This plate is the backbone and grip of a child's water-driven claw, used indoors; 20,000 are needed a year. From a datum midway between its front pivots, x rearward, it carries turning links at (0, ±7) and (11.5, ±28.5) mm on pins whose legs measure 2.5 x 1.1 mm, and a 14.5 mm syringe barrel lying on its top face along the centreline from x = 83.8 to 133, whose oval flange, 29 mm across the plate, 16.5 mm high and 1.8 mm thick, stands at the front end and thrusts rearward with up to 50 N. A 3 mm thick guide dips 2.7 mm below the top face and sweeps from x = 26.2 to 82.5, pins under the moving links pass 19.9 mm from the outer pivots, the grip may be 40 mm wide, and the jaw tips lift 20 g at x = -97.

Everything mounts on one face, so a flat plate will do: 3 mm plywood, laser-cut with all its holes and slots. The pin legs measure 2.73 mm across the corners, hence 2.8 mm holes. The wings spread to 72 mm and leave at least 4.3 mm of wood round the outer holes.

The guide runs in a 3.5 mm slot. The flange reaches 1 mm below the barrel, into a 2.2 x 14.5 mm cross slot. The guide slot ends halfway into that cross slot, so the rear wall that takes the 50 N stays whole. Two pairs of edge notches, 3 mm wide and 2 mm deep, locate 2.5 mm cable ties that hold the barrel down.

The handle has the full 40 mm of width, of which 25.5 mm remains beside the cross slot. The payload bends it there to 0.2 x 182 / 38.3 = 0.95 MPa, and a 10 N knock at the tips to 10 x 182 / 38.3 = 48 MPa. Birch plywood bears about 60 MPa along its face grain, and far less across it, so the sheet is laid with its face grain along x. A 34 mm handle would keep only 19.5 mm beside the cross slot, where the same knock would make 62 MPa and could break it.

CAD program (CadQuery, mm):

```python
"""Base."""

import cadquery as cq

PLY = 3  # birch, its face grain along x
E = (0, 7)  # inner link on base
B = (11.5, 28.5)  # crank on base
F = (33, 7.5)  # curved link on slider
PIVOT_HOLE = 2.8  # just passes the corners of a split pin's legs
STROKE = 28  # from shut jaws to the piston's seat
NOSE, WING, SHOULDER = (-9.5, 9.5), (10.5, 39), 25.5
NOSE_R, WING_R, SHOULDER_R, END_R = 3, 4, 7, 2
HANDLE_W, HANDLE_END = 40, 132.5  # wide enough to bear a knock at the jaw tips beside the flange's slot
GUIDE_W, GUIDE_FROM = PLY + 0.5, 23
FLANGE_SLOT, FLANGE_SLOT_R = (2.2, 14.5), 0.8  # takes the barrel's thrust, and is no longer than the flange's rim needs
TIE_AT = (90, 126)
NOTCH_W, NOTCH_DEPTH = 3, 2
DISC_AT = 10.7
BORE_L = 48.5
FLANGE_T = 1.8
DISC_T = 1.8
PISTON_AT, PISTON_L = 56.5, 5
PLUNGER_X = F[0] + DISC_AT - DISC_T / 2
BARREL_X = PLUNGER_X + PISTON_AT + PISTON_L + STROKE - BORE_L


def near(p):
    return (p[0], -p[1])


half = [NOSE, WING, (SHOULDER, HANDLE_W / 2), (HANDLE_END, HANDLE_W / 2)]
flange_x = BARREL_X + FLANGE_T / 2

base = cq.Workplane("XY").polyline([near(p) for p in half] + half[::-1]).close().extrude(PLY)
for (x, _), radius in zip(half, (NOSE_R, WING_R, SHOULDER_R, END_R)):
    base = base.edges("|Z").filter(lambda e: abs(e.Center().x - x) < 0.01).fillet(radius)

flange_slot = (
    cq.Workplane("XY")
    .center(flange_x, 0)
    .rect(*FLANGE_SLOT)
    .extrude(PLY)
    .edges("|Z")
    .fillet(FLANGE_SLOT_R)
)

base = (
    base.faces(">Z")
    .workplane(origin=(0, 0, 0))
    .pushPoints([E, near(E), B, near(B)])
    .circle(PIVOT_HOLE / 2)
    .cutThruAll()
    .moveTo(GUIDE_FROM, 0)
    .rect(flange_x - GUIDE_FROM, GUIDE_W, centered=(False, True))
    .cutThruAll()
    .cut(flange_slot)
    .pushPoints([(x, side * HANDLE_W / 2) for x in TIE_AT for side in (1, -1)])
    .rect(NOTCH_W, 2 * NOTCH_DEPTH)
    .cutThruAll()
)

result = base
```
